This arm sits on a disconnector's cross shaft and pushes an insulating link that lifts the blades.

Datum: the shaft's axis.
- Shaft: 24.9 mm, with a 6 mm cross hole. Its line stands at 50° to the arm, on the side away from the link.
- Link pin: 10 mm, at 110 mm from the axis, with 22.7 mm between head and clip.
- Link: a steel eye 9.5 mm thick and 21 mm wide, bare for 45 mm from the pin, then a silicone sheath 26 mm across.
- With the blades closed, the link folds back toward the shaft at 25° to the arm. Opening turns the shaft 90° and widens that angle.

The link pushes with up to 920 N, which is 43 N·m on the shaft. Rain and ice. 1,800 a year.

The link must lie almost on top of the arm, so the arm is a fork that lets the bare eye in between its cheeks. The sheath is too thick to follow. A straight cheek would run about 6 mm into its end, so both cheeks bow 9 mm to the other side and clear it by about 2 mm.

Bowed cheeks, web and hub in one piece suit lost-wax casting in steel. Shaft bore, pin holes and the cheeks' outer faces round the link pin are machined afterwards, and stay masked while the arm is powder-coated. The casting carries 0.5 mm of stock on those faces. Left as cast, they could stand 0.2 mm too wide, and 0.1 mm of powder on each would add as much again, where the pin has only 0.2 mm to spare. Powder in the bore would keep the arm off its shaft. Bare steel would rust in the rain, so the machined arm is plated all over with 0.01 mm of zinc-nickel before it is masked and coated; the sizes drawn hold after plating. The cheeks are 6 mm thick and 10.5 mm apart, which gives the eye 1 mm of play and fits the pin's 22.7 mm. A 5 mm web joins them and stops 3 mm short of the folded eye.

Near the hub, 43 N·m on two cheeks about 33 mm high gives 20 N/mm². A 6 mm cross hole through the hub takes a spring pin in line with the shaft's hole.

The part in CadQuery (millimetres):

```python
"""Lifting arm."""

from math import acos, atan2, cos, degrees, dist, radians, sin
import cadquery as cq


def polar(centre, radius, angle):
    return (centre[0] + radius * cos(radians(angle)), centre[1] + radius * sin(radians(angle)))


def heading(a, b):
    return degrees(atan2(b[1] - a[1], b[0] - a[0]))


ZERO = (0, 0)
SHAFT_D = 25
ARM_R = 110
LIFT_WAY = 265
ARM_T = 6
FORK_GAP = 10.5
ARM_WAY = 225  # an angle on the shaft, like LIFT_WAY; the cross hole stands square to it
ARM_ROOT_R = 17
ARM_TIP_R = 11
ARM_HUB_D, ARM_WEB_T, ARM_THROAT, CAST_R = 30, 5, 38, 1
HUB_PIN_D = 6
PINS_WAY = ARM_WAY - 90
EYE_NECK = 45
ARM_BOW, ARM_BOW_R = (ARM_R - EYE_NECK, 9), 14  # the closed lifting arms bow round the end of the link's sheath
BUSH_D = 35
PIN_D = 10


def arm(a, radius_a, b, radius_b, z, thickness):
    """Two round ends and their tangents."""
    way, spread = heading(a, b), degrees(acos((radius_a - radius_b) / dist(a, b)))
    root = [polar(a, radius_a, way + turn) for turn in (spread, 180, -spread)]
    tip = [polar(b, radius_b, way + turn) for turn in (-spread, 0, spread)]
    return (
        cq.Workplane("XY", origin=(0, 0, z))
        .moveTo(*root[0])
        .threePointArc(root[1], root[2])
        .lineTo(*tip[0])
        .threePointArc(tip[1], tip[2])
        .close()
        .extrude(thickness)
    )


def cross_hole(d, way):
    """Hole for a spring pin across the z axis of the shaft or hub."""
    return cq.Workplane("YZ").circle(d / 2).extrude(BUSH_D, both=True).rotate((0, 0, 0), (0, 0, 1), way)


def cheek_rounds(reach, *bows):
    """Middle and radius of each round in a cheek's outline, from the hub to the tip."""
    return [(ZERO, ARM_ROOT_R), *[(bow, ARM_BOW_R) for bow in bows], ((reach, 0), ARM_TIP_R)]


def arm_cheek(reach, thickness, *bows):
    rounds = cheek_rounds(reach, *bows)
    cheek = cq.Workplane("XY")
    for inner, outer in zip(rounds, rounds[1:]):
        cheek = cheek.union(arm(*inner, *outer, FORK_GAP / 2, thickness))
    return cheek


def forked_arm(reach, throat, way, *bows):
    """Two cheeks, a web and a hub in one casting. It lies toward +x, which points this way on the cross shaft."""
    web_end = reach - throat
    waist = (
        cq.Workplane("XY", origin=(0, 0, -FORK_GAP / 2))
        .circle(ARM_HUB_D / 2)
        .extrude(FORK_GAP)
        .union(arm(ZERO, ARM_WEB_T / 2, (web_end, 0), ARM_WEB_T / 2, -FORK_GAP / 2, FORK_GAP))
        .edges("|Z")
        .edges("<X")
        .fillet(3 * CAST_R)
    )
    cheek = arm_cheek(reach, ARM_T, *bows)
    fork = waist.union(cheek).union(cheek.mirror("XY"))

    # the waist's outline on the inner faces of the cheeks
    side = ARM_HUB_D / 2 + 0.5
    around_waist = cq.selectors.BoxSelector(
        (-side, -side, -FORK_GAP), (web_end + ARM_WEB_T, side, FORK_GAP), boundingbox=True
    )
    fork = fork.edges(around_waist).edges("not |Z").fillet(CAST_R)

    return (
        fork.faces(">Z")
        .workplane(origin=(0, 0, 0))
        .hole(SHAFT_D)
        .faces(">Z")
        .workplane(origin=(reach, 0, 0))
        .hole(PIN_D)
        .cut(cross_hole(HUB_PIN_D, PINS_WAY - way))
    )


result = forked_arm(ARM_R, ARM_THROAT, LIFT_WAY, ARM_BOW)
```
